Where each landing leg of a spraying drone meets the body, a socket joins an 18 mm tube of 1.5 mm wall to the underside of a 2 mm floor plate. Measured from the aircraft's centreline and the plate's underside, in the leg's own plane, the leg leans outward 21 degrees going down, its axis would meet the plate at x = 112, its upper end is centred 7 mm below the plate, and its foot stands at x = 266; the plate has M4 clearance holes at x = 91 in that plane and at x = 108, 13 mm to each side. A hard landing pushes the foot up with 261 N; the leg must come out for repair without rattling in use, and the same part should serve all four corners, 1,200 a year.

The landing load bends the leg outward, and the socket has to hold that with no play. I mill it from 6061-T6 and anodise it.

The bore is 18.2 mm and grips 34 mm of tube. At its mouth the lever to the foot is 139 mm, so 261 N gives 36 N m.

A slit 1.5 mm wide opens the inner side. An M4 bolt through an ear at the mouth pinches it shut and takes up the bore's play just where the bending is greatest. A second M4 bolt passes through tube and socket 13 mm from the tube's end, so the leg can't pull out. Its hole runs fore and aft, on the tube's neutral axis in this bending.

The flange is 13 mm thick and 34 mm wide, for three M4 threads 9.5 mm deep that pass beside the bore. Below it the body narrows to 24 mm to save mass. The part is symmetrical about the leg's plane, so one shape fits every corner.

CAD program (FreeCAD, mm):

```python
"""Leg socket, as it sits on the right side. x runs outward from the aircraft's centreline, y fore and aft from the leg's plane, z up from the ground; the plate's underside lies at z = 426."""

import math
import FreeCAD as App
import Part
from FreeCAD import Vector

DOWN = Vector(0, 0, -1)
PITCH = {3: 0.5, 4: 0.7, 5: 0.8}
BOTH = (1, -1)


def sin(angle):
    return math.sin(math.radians(angle))


def cos(angle):
    return math.cos(math.radians(angle))


PLATE_Z = 426
SKID_X = 266
FOAM_D = 50
SKID_Z = FOAM_D / 2
LEG_D = 18
LEG_SPLAY = 21
LEG_L = 422
SOCKET_W, SOCKET_T, SOCKET_GRIP, SOCKET_LUG_X, SOCKET_LUG_H, SOCKET_FILLET = 24, 34, 34, 85, 13, 6.2  # the barrel is square, the flange wider
SOCKET_MOUTH, SOCKET_EAR_X, SOCKET_EAR_L = LEG_L - SOCKET_GRIP, -19.5, 11
LEG_BOLTS = ((0, LEG_L - 13), (-14.5, SOCKET_MOUTH + SOCKET_EAR_L / 2))  # across and along the leg: through the tube, and through the ear that pinches it
SOCKET_BORE, SOCKET_SLIT, SLIT_SAW_D, SLIT_SAW_AT = LEG_D + 0.2, 1.5, 63, (-27, SOCKET_MOUTH - 7)
SOCKET_SCREWS, SOCKET_THREAD, BOLT_HOLE = ((91, 0), (108, 13), (108, -13)), 9.5, 4.1


def nearest(edges, *points):
    """Of edges, those whose middles are nearest to the points, given by x and z in the leg's plane."""
    return [min(edges, key=lambda edge: (edge.CenterOfMass - Vector(x, 0, z)).Length) for x, z in points]


def tapped(d, depth, point):
    """A blind tapped hole with its tap drill's run-on, down from a point."""
    return [Part.makeCylinder(d / 2, depth, point, DOWN),
            Part.makeCylinder((d - PITCH[d]) / 2, depth + 3 * PITCH[d], point, DOWN)]


def across_leg(d, length, point):
    """A cylinder along y, centred on a point."""
    return Part.makeCylinder(d / 2, length, point - Vector(0, length / 2, 0), Vector(0, 1, 0))


def leg_point(across, station):
    """x and z of a point beside the right legs."""
    return SKID_X + across * cos(LEG_SPLAY) - station * sin(LEG_SPLAY), SKID_Z + across * sin(LEG_SPLAY) + station * cos(LEG_SPLAY)


def leg_station(across, z):
    return (z - SKID_Z - across * sin(LEG_SPLAY)) / cos(LEG_SPLAY)


LEG_WAY = Vector(-sin(LEG_SPLAY), 0, cos(LEG_SPLAY))


def leg_socket_blank():
    """The socket's profile at the flange's full width, with its corners rounded."""
    half, lug, ear_top = SOCKET_W / 2, PLATE_Z - SOCKET_LUG_H, SOCKET_MOUTH + SOCKET_EAR_L
    armpit, ear_root = leg_point(-half, leg_station(-half, lug)), leg_point(-half, ear_top + 3)
    corners = [(SOCKET_LUG_X, PLATE_Z), (SOCKET_LUG_X, lug), armpit, ear_root, leg_point(SOCKET_EAR_X, ear_top), leg_point(SOCKET_EAR_X, SOCKET_MOUTH), leg_point(half, SOCKET_MOUTH),
               leg_point(half, leg_station(half, PLATE_Z))]
    points = [Vector(x, -SOCKET_T / 2, z) for x, z in corners]
    blank = Part.Face(Part.makePolygon(points + points[:1])).extrude(Vector(0, SOCKET_T, 0))
    blank = blank.makeFillet(SOCKET_FILLET, nearest(blank.Edges, armpit, ear_root))
    return blank.makeFillet(3, nearest(blank.Edges, (SOCKET_LUG_X, lug), leg_point(SOCKET_EAR_X, ear_top), leg_point(SOCKET_EAR_X, SOCKET_MOUTH)))


def leg_socket_relief(side):
    """What comes off each side below the flange."""
    y = SOCKET_W / 2 if side > 0 else -SOCKET_W / 2 - SOCKET_T
    return Part.makeBox(80, SOCKET_T, 50, Vector(SOCKET_LUG_X - 10, y, PLATE_Z - SOCKET_LUG_H - 50))


def leg_frame(across, station):
    x, z = leg_point(across, station)
    return Vector(x, 0, z)


socket = leg_socket_blank()
for side in BOTH:
    socket = socket.cut(leg_socket_relief(side))
socket = socket.removeSplitter()

cutters = [Part.makeCylinder(SOCKET_BORE / 2, SOCKET_GRIP + 1, leg_frame(0, LEG_L), LEG_WAY * -1)]
cutters.append(across_leg(SLIT_SAW_D, SOCKET_SLIT, leg_frame(*SLIT_SAW_AT)))
for bolt in LEG_BOLTS:
    cutters.append(across_leg(BOLT_HOLE, SOCKET_T, leg_frame(*bolt)))
for x, y in SOCKET_SCREWS:
    cutters += tapped(4, SOCKET_THREAD, Vector(x, y, PLATE_Z))
for cutter in cutters:
    socket = socket.cut(cutter)

result = socket.removeSplitter()
Part.show(result)
```
